Each end bay of a clear-walled conveyor needs a cover that comes off alone for cleaning, ten a year in all. Take the centre line of the two tall posts as zero, with lengths toward the machine's end: these 40 mm posts stand 125 mm either side of the middle, the end posts, with an M8 thread in their tops, at 330 mm, and brackets with 6.6 mm holes at 36 mm, all in the same side lines and at one height. The outer faces of end and side panels lie at 355 mm and 150 mm from the middle. Between the tall posts a fixed 5 mm upright panel, centred on zero, stops 6 mm above the cover's seat, and the gap below it has to be closed; the trough's parts begin at -20 mm. Room temperature varies from 10 to 35 °C.

The awkward place is between the tall posts, where the cover has to pass under an upright panel and still come off. A 200 mm wide tongue does this: it runs between the posts with 5 mm free each side and ends at -8 mm, 5.5 mm beyond the upright panel. At 5 mm thick it leaves 1 mm above. With the screws out, the lid slides outward and lifts away.

Clear polycarbonate sheet is routed to this outline. The main part runs from 20.5 to 355 mm and is 300 mm wide, flush with the panels. The corners beside the tongue have a 4 mm radius, which a router can cut and which keeps cracks from starting.

Holes of 10 mm at the end posts and 7.5 mm at the brackets are oversize, since polycarbonate grows more than the frame.

The model, in build123d:

```python
"""End lid. Its x runs from the machine's middle, so the tall posts' centre line lies at x = 360; its underside is at z = 0."""

from build123d import *

SIDES = (-1, 1)
PROFILE = 40
HALF = PROFILE / 2
M6 = 6
M8 = 8
END_X, TALL_X, SIDE_Y = 690, 360, 125  # centre lines of the posts
FRAME_X = END_X + HALF
FRAME_Y = SIDE_Y + HALF
BAY_X = TALL_X + HALF
PANEL_T = 5
PANEL_R = 2
PANEL_PLAY = 0.5
PANEL_HOLE = {M6: 7.5, M8: 10}  # oversize: polycarbonate grows more than the frame
TONGUE_X = 352
TONGUE_W = 200
INSIDE_R = 4
BRACKET_LID_HOLE = 16


def span(x, y, radius=0):
    """A rectangle between two x and two y."""
    with BuildSketch() as sketch:
        with Locations((sum(x) / 2, sum(y) / 2)):
            Rectangle(x[1] - x[0], y[1] - y[0])
        if radius:
            fillet(sketch.vertices(), radius)
    return sketch.sketch


def about(size):
    return (-size / 2, size / 2)


with BuildPart() as lid:
    with BuildSketch() as plan:
        add(span((BAY_X + PANEL_PLAY, FRAME_X + PANEL_T), about(2 * (FRAME_Y + PANEL_T)), PANEL_R))
        add(span((TONGUE_X, END_X), about(TONGUE_W), PANEL_R))
        fillet([plan.vertices().sort_by_distance((BAY_X, y))[0] for y in about(TONGUE_W)], INSIDE_R)
        for x, size in ((END_X, M8), (BAY_X + BRACKET_LID_HOLE, M6)):
            with Locations(*((x, s * SIDE_Y) for s in SIDES)):
                Circle(PANEL_HOLE[size] / 2, mode=Mode.SUBTRACT)
    extrude(amount=PANEL_T)

result = lid.part
```
